Carries a small circuit board and two backup cells behind the connector plate of a robot's base, and draws out with that plate.

- Datum: the plate's inner face (x = 0, inward), its middle (y = 0) and the lower edge of the opening behind it (z = 0). The opening is 116 mm wide and 92 high; 120 mm of depth is free.
- Two 3.4 mm holes in the plate at y = 0, z = 20 and 36, for M3 screws from outside.
- On the plate's inside: a nut 28 mm across corners at y = -36, z = 24; one of 20 mm at y = 36, z = 32; a socket 84 mm wide above z = 51.
- Board: 74 × 66 mm, M3 holes on 65 × 57, on 5 mm spacers.
- Cells: two, 14.5 × 50 mm, side by side under a strap with M3 screws 35.2 mm apart.
- Plugging in a connector presses with up to 50 N, at worst on the front edge.
- Indoors, in a closed box. 600 a year.

A shelf that hangs on a plate is one sheet with one bend: 3.04 mm mild steel, laser cut, bent, tapped and zinc-plated. This thickness gives an M3 thread six turns, so no nuts are needed under the shelf.

The upright tab is 26 mm wide and 42 high. It fits between the two nuts and ends below the large socket. The shelf runs 106 mm inward. It stays 26 mm wide for the first 16 mm, clear of the bend, then widens to 112 mm, which leaves 2 mm each side in the opening.

The board lies on one side and the cells on the other, their axes pointing inward, so both can be reached from above once the plate is drawn out.

The bend is the weakest place. With 50 N on the front edge, about 100 mm away, the stress is 5,000 / (26 × 3.04² / 6) = 125 MPa, roughly half of yield.

CAD program (build123d, mm):

```python
"""Battery tray.

The finished part has x and y as in the brief, but its z = 0 is the underside of the shelf, 2 mm above the lower edge of the opening.
BOX_X, TRAY_Z and the like are measured from the robot's first axis and the floor.
"""

import math
from dataclasses import dataclass, replace
from build123d import *

WAYS = {"+X": (1, 0, 0), "-X": (-1, 0, 0), "+Y": (0, 1, 0), "-Y": (0, -1, 0), "+Z": (0, 0, 1), "-Z": (0, 0, -1)}
PITCH = {3: 0.5, 4: 0.7, 5: 0.8, 6: 1, 8: 1.25, 10: 1.5, 12: 1.75}  # ISO 261, coarse
CLEARANCE = {3: 3.4, 4: 4.5, 5: 5.5, 6: 6.6, 8: 9, 10: 11, 12: 13.5}  # ISO 273, medium
CAP_HEAD = {3: (5.5, 2.5), 4: (7, 3), 5: (8.5, 4), 6: (10, 5), 8: (13, 6), 10: (16, 8), 12: (18, 10)}  # ISO 4762: head, key
BONDED_SEAL = (3.6, 7.5, 1)  # bore, diameter, thickness: under the M3 screws that pass an outer wall
WASHER = {4: (4.3, 8, 1), 5: (5.3, 10, 1), 8: (8.4, 16, 1.6), 10: (10.5, 20, 2)}  # bore, diameter, thickness; no screw of this part takes one
LARGE_DRILL = 13  # above it, drills come in half millimetres
REAMER_SHORT = 1  # of the drill's cone
HOME = Location()


def spot(way, x=0, y=0, z=0):
    """A place on a face that looks that way."""
    return Location(Plane((x, y, z), x_dir=WAYS["+Y" if "X" in way else "+X"], z_dir=WAYS[way]))


def spots(way, level, points):
    """Places on one face; the points are its other two coordinates, in the order x, y, z."""
    k = "XYZ".index(way[1])
    return [spot(way, *p[:k], level, *p[k:]) for p in points]


def corners(a, b, centre=(0, 0)):
    return [(centre[0] + i * a / 2, centre[1] + j * b / 2) for i, j in ((1, 1), (-1, 1), (-1, -1), (1, -1))]


@dataclass(frozen=True)
class Seat:
    """A round machined face or bore: its floor lies at `at`, and it is clear for `height` above."""
    name: str
    at: Location
    d: float
    height: float
    lead: float = 0  # lead-in chamfer of a bore that fits, H7


@dataclass(frozen=True)
class Flat:
    """An oblong machined face."""
    name: str
    at: Location
    length: float
    width: float
    height: float
    corner: float = 10  # radius that the end mill leaves


@dataclass(frozen=True)
class Holes:
    """Drilled holes, with a thread, or with a spot face or counterbore `sink` high above their mouths."""
    name: str
    at: list
    d: float
    depth: float
    thread: float = 0
    pitch: float = 0
    thread_depth: float = 0
    sink_d: float = 0
    sink: float = 0
    point: float = 140  # of the drill
    reamed: bool = False  # H7

    def drilled(self):
        """The drill leaves stock for a reamer."""
        return round(self.d - (0.5 if self.d > LARGE_DRILL else 0.2), 1) if self.reamed else self.d

    def tip(self):
        return self.drilled() / 2 / math.tan(math.radians(self.point / 2))

    def threads(self):
        return [{"male": False, "d": self.thread, "pitch": self.pitch, "from": tuple(p.position), "to": tuple((p * Pos(Z=-self.thread_depth)).position)} for p in self.at]


def tapped_holes(name, at, size, depth, pitch=None, **sink):
    pitch = pitch or PITCH[size]
    return Holes(name, at, round(size - pitch + 0.01, 1), depth + math.ceil(2.5 * pitch), size, pitch, depth, **sink)


@dataclass(frozen=True)
class Screws:
    """Socket screws whose heads bear at `at`, in the frame of their body, and which clamp `grip`, their washers included."""
    name: str
    body: str
    size: int
    length: int
    grip: float
    at: list
    finish: str = "zinc steel"
    washer: bool = False

    def seats(self):
        return [p * Pos(Z=-WASHER[self.size][2]) for p in self.at] if self.washer else self.at

    def clear(self, place=HOME, sink=0, sink_d=0, behind=False):
        mouths = [p * spot("-Z", z=-self.grip) for p in self.at] if behind else self.seats()
        bearing = WASHER[self.size][1] if self.washer else CAP_HEAD[self.size][0]
        return Holes(self.name, [place.inverse() * p for p in mouths], CLEARANCE[self.size], self.grip + 1, sink_d=sink_d or bearing + 2, sink=sink)

    def under_seals(self):
        return replace(self, grip=self.grip - BONDED_SEAL[2], at=[p * Pos(Z=-BONDED_SEAL[2]) for p in self.at])

    def tapped(self, place=HOME, depth=0, **sink):
        depth = depth or math.ceil(self.length - self.grip + 1.6 * PITCH[self.size])
        return tapped_holes(self.name, [place.inverse() * p * Pos(Z=-self.grip) for p in self.at], self.size, depth, **sink)


HEAVY_SHEET = 3.04
PLATE = 4.76
GASKET_SPACER = (4.2, 6, 2)
ON_GASKET = Pos(Z=GASKET_SPACER[2])
BEND_RADIUS = 3.5
BOX_X = -250
BOX_Z = 70
TRAY_Z, TRAY_SIZE, TRAY_TAB, TRAY_NECK = 26, (106, 112), (26, 42), 16
BOARD_THICK = 1.6
BOARD_HOLES = (65, 57)
BOARD_CENTRE = (-186, -21)
SPACER = 5
CELL_LENGTH = 50
CELL_X = -228
CELL_Y = 34
STRAP_SCREWS = 35.2
STRAP_SPACER = 18
PANEL_SEAT = spot("-X", BOX_X, 0, BOX_Z)
PANEL = PANEL_SEAT * ON_GASKET
TRAY = Pos(PANEL.position.X, 0, TRAY_Z)
TRAY_TOP = TRAY_Z + HEAVY_SHEET
SPACERS = spots("+Z", TRAY_TOP, corners(*BOARD_HOLES, BOARD_CENTRE))
STRAP = Pos(CELL_X + CELL_LENGTH / 2, CELL_Y, TRAY_TOP + STRAP_SPACER)
STRAP_SPACERS = [STRAP * Pos(0, side * STRAP_SCREWS / 2, -STRAP_SPACER) for side in (-1, 1)]
TRAY_SCREWS = Screws("Tray screw", "base", 3, 10, PLATE + BONDED_SEAL[2], spots("-X", PANEL.position.X - PLATE - BONDED_SEAL[2], [(0, TRAY_Z + 18), (0, TRAY_Z + 34)]))
BOARD_SCREWS = Screws("Board screw", "base", 3, 10, BOARD_THICK + SPACER, [p * Pos(Z=SPACER + BOARD_THICK) for p in SPACERS])
STRAP_FIXING = Screws("Strap screw", "base", 3, 25, STRAP_SPACER + HEAVY_SHEET, [p * Pos(Z=STRAP_SPACER + HEAVY_SHEET) for p in STRAP_SPACERS])
CUT = Mode.SUBTRACT


def turned(points, at=HOME, mode=Mode.ADD, blends=()):
    """Revolves (diameter, z) points about the z of `at`; blends are (point, radius)."""
    with BuildSketch(Plane(at * Rot(X=90))) as section:
        Polygon(*[(d / 2, z) for d, z in points], align=None)
        for (d, z), radius in blends:
            fillet(section.vertices().sort_by_distance((d / 2, z, 0))[0], radius)
    revolve(section.sketch, Axis(at), mode=mode)


def slab(at, size, z0, z1, corner, mode=Mode.ADD, taper=0):
    """A rounded rectangle about `at`, extruded from z0 to z1."""
    with BuildSketch(Plane(at).offset(z0)) as plan:
        RectangleRounded(*size, corner)
    extrude(plan.sketch, z1 - z0, taper=taper, mode=mode)


def machine(*features):
    """Cuts seats, flats and holes."""
    for f in features:
        if isinstance(f, Flat):
            slab(f.at, (f.length, f.width), 0, f.height, f.corner, CUT)
        elif isinstance(f, Seat):
            mouth = [(f.d, f.height - f.lead), (f.d + 2 * f.lead, f.height)] if f.lead else [(f.d, f.height)]
            turned([(0, 0), (f.d, 0), *mouth, (0, f.height)], f.at, CUT)
        else:
            top = [(0, f.sink), (f.sink_d, f.sink), (f.sink_d, 0)] if f.sink else [(0, 0)]
            d, depth = (f.thread, f.thread_depth) if f.thread else (f.d, f.depth - REAMER_SHORT)
            core = f.drilled() if f.d > LARGE_DRILL else f.d
            upper = [(d, 0), (d, -depth), (core, -depth)] if core < d else [(d, 0)]
            with BuildPart(mode=Mode.PRIVATE) as drill:
                turned([*top, *upper, (core, -f.depth), (0, -f.depth - f.tip())])
            with Locations(*f.at):
                add(drill.part, mode=CUT)


@dataclass(frozen=True)
class Angle:
    """A sheet with one square bend: the foot lies along +x, the leg stands along +z; corners are (how far out, half width)."""
    width: float
    foot: list
    leg: list


TRAY_SHAPE = Angle(TRAY_TAB[0], [(TRAY_NECK, TRAY_TAB[0] / 2), (TRAY_NECK, TRAY_SIZE[1] / 2), (TRAY_SIZE[0], TRAY_SIZE[1] / 2)], [(TRAY_TAB[1], TRAY_TAB[0] / 2)])
THROUGH_SHEET = 5  # depth of tapping
TRAY_HOLES = [screws.tapped(TRAY, THROUGH_SHEET) for screws in (TRAY_SCREWS, BOARD_SCREWS, STRAP_FIXING)]


def both_sides(half):
    return [*half, *[(x, -y) for x, y in half[::-1]]]


def bent_piece(shape, *holes):
    out = BEND_RADIUS + HEAVY_SHEET
    with BuildPart() as piece:
        for plane, half in ((Plane.XY, shape.foot), (Plane((0, 0, 0), x_dir=(0, 0, 1), z_dir=(1, 0, 0)), shape.leg)):
            with BuildSketch(plane):
                Polygon(*both_sides([(out, shape.width / 2), *half])[::-1], align=None)
            extrude(amount=HEAVY_SHEET)
        with BuildSketch(Plane.XZ):
            with Locations((out, out)):
                Circle(out)
                Circle(BEND_RADIUS, mode=CUT)
            Rectangle(out, out, align=Align.MIN, mode=Mode.INTERSECT)
        extrude(amount=shape.width / 2, both=True)
        machine(*holes)
    return piece.part


result = bent_piece(TRAY_SHAPE, *TRAY_HOLES)
```
